- Drives a milling spindle by a round-tooth belt of 8 mm pitch, 30 mm wide.
- The motor turns at up to 6,000 rpm and gives 30 N m at its peak. Its pulley has 32 teeth, and flanges 36 mm apart. The spindle should reach 4,000 rpm.
- Heights count from the belt's middle. The hollow steel shaft has a plain seat, 55.04 mm across with a 41 mm bore, from a 57 mm shoulder at -20 to its end at +21.
- The shaft's wall is only 7 mm there.
- The finished spindle, with this part on it, is pushed up into the machine through a 124 mm bore.
- It has to come off again when bearings are changed.
- It runs dry under a cover.
- Yearly need: 400.

6,000 to 4,000 rpm with 32 motor teeth asks for 48 teeth here. That makes the pulley 120.9 mm across, and it passes the 124 mm bore with 1.5 mm to spare all round. Flanges wouldn't pass, so the motor's flanges alone guide the belt. They let it wander 3 mm either way, and a 40 mm wide rim still carries its full width.

A keyway would cut into the shaft's 7 mm wall and upset the balance. I shrink the pulley on instead, with a 55 mm bore. The 0.04 mm of interference presses with about 30 MPa: 30 x 6,700 mm2 x 0.12 x 27.5 mm is some 660 N m, against a peak of 45 N m.

Two M10 holes on an 84 mm circle take a puller. They lie midway between bore and grooves, with over 9 mm of metal on both sides.

The blank is C45, turned and bored in one chucking so that the rim runs true. The grooves are then milled to the belt's form.

The model, in build123d:

```python
"""Spindle pulley. Shrunk onto the shaft; two tapped holes take a puller."""

import math
from build123d import *

PULLEY_SEAT = 55
BELT_PITCH = 8
SPINDLE_TEETH = 48
MOTOR_TEETH = 32
BELT_LAND = 0.69
PULLEY_GROOVE = [(3.7, -0.3, 0), (2.95, 0.45, 1), (2.3, 3.4, 2.6)]  # half width, depth, radius
MOTOR_Y = 239.13
UP = (0, 0, 1)
RIGHT = (1, 0, 0)
BACK = (0, 1, 0)
CUT, HERE, SIDES = Mode.SUBTRACT, Location(), (-1, 1)
AXES = {"X": RIGHT, "Y": BACK, "Z": UP}
ON = (Align.CENTER, Align.CENTER, Align.MIN)


def about(half, middle=0):
    return middle - half, middle + half


def size(span):
    return span[1] - span[0]


def both_sides(half):
    """A whole outline from its right half."""
    return [*half, *((-u, *rest) for u, *rest in reversed(half) if u)]


def facing(point, way, x_way=None):
    """A place whose z points that way."""
    return Location(Plane(point, x_dir=x_way, z_dir=way))


def point_of(place, local=(0, 0, 0)):
    return tuple(round(v, 3) for v in (place * Pos(local)).position)


def outline(axis, at, points):
    """Points of a plane across that axis: (y, z) for X, (x, z) for Y, (x, y) for Z."""
    return [{"X": (at, u, v), "Y": (u, at, v), "Z": (u, v, at)}[axis] for u, v, *_ in points]


def sketched(axis, at, points):
    """An outline across an axis; a point's third number rounds that corner."""
    spots = outline(axis, at, points)
    face = Face(Wire.make_polygon(spots))
    for spot, (_, _, *r) in zip(spots, points):
        if r and r[0]:
            face = face.fillet_2d(r[0], [face.vertices().sort_by_distance(spot)[0]])
    return face


def rounds(axis, span, d, centres=((0, 0),), mode=Mode.ADD):
    """Bosses or bores along an axis."""
    with Locations(*[facing(p, AXES[axis]) for p in outline(axis, min(span), centres)]):
        Cylinder(d / 2, abs(size(span)), align=ON, mode=mode)


def revolved(profile):
    """A profile of (diameter, z) revolved about z; a point's third number chamfers that corner."""
    spots, section = [Vector(d / 2, 0, z) for d, z, *_ in profile], []
    for before, spot, after, (_, _, *chamfer) in zip(spots[-1:] + spots, spots, spots[1:] + spots, profile):
        section += [spot + (other - spot).normalized() * chamfer[0] for other in (before, after)] if chamfer and chamfer[0] else [spot]
    return Solid.revolve(Face(Wire.make_polygon(section)), 360, Axis.Z)


def turned(profile, mode=Mode.ADD, at=HERE):
    add(at * revolved(profile), mode=mode)


PULLEY_HALF = 20
PULLER_HOLES = [(s * 42, 0) for s in SIDES]


def pitch_radius(teeth):
    return teeth * BELT_PITCH / (2 * math.pi)


BELT_R = (pitch_radius(SPINDLE_TEETH), pitch_radius(MOTOR_TEETH))
BELT_LEAN = math.asin((BELT_R[0] - BELT_R[1]) / MOTOR_Y)


def pulley_grooves(teeth, start):
    """The outline of each groove; start: how far along the belt it meets this pulley."""
    r = pitch_radius(teeth)
    turns = [Rot(0, 0, -math.degrees(BELT_LEAN + ((k + 0.5) * BELT_PITCH - start) / r)) for k in range(teeth)]
    return [[(*point_of(turn, (u, r - BELT_LAND - depth, 0))[:2], blend) for u, depth, blend in both_sides(PULLEY_GROOVE)] for turn in turns]


def toothed_rim(teeth, start):
    rounds("Z", about(PULLEY_HALF), 2 * (pitch_radius(teeth) - BELT_LAND))
    add([Solid.extrude(sketched("Z", -PULLEY_HALF, groove), (0, 0, 2 * PULLEY_HALF)) for groove in pulley_grooves(teeth, start)], mode=CUT)


with BuildPart() as pulley:
    toothed_rim(SPINDLE_TEETH, 0)
    turned([(0, -PULLEY_HALF), (PULLEY_SEAT + 1, -PULLEY_HALF), (PULLEY_SEAT, 0.5 - PULLEY_HALF), (PULLEY_SEAT, PULLEY_HALF - 0.5), (PULLEY_SEAT + 1, PULLEY_HALF), (0, PULLEY_HALF)], CUT)
    rounds("Z", about(PULLEY_HALF), 10, PULLER_HOLES, CUT)

result = pulley.part
```
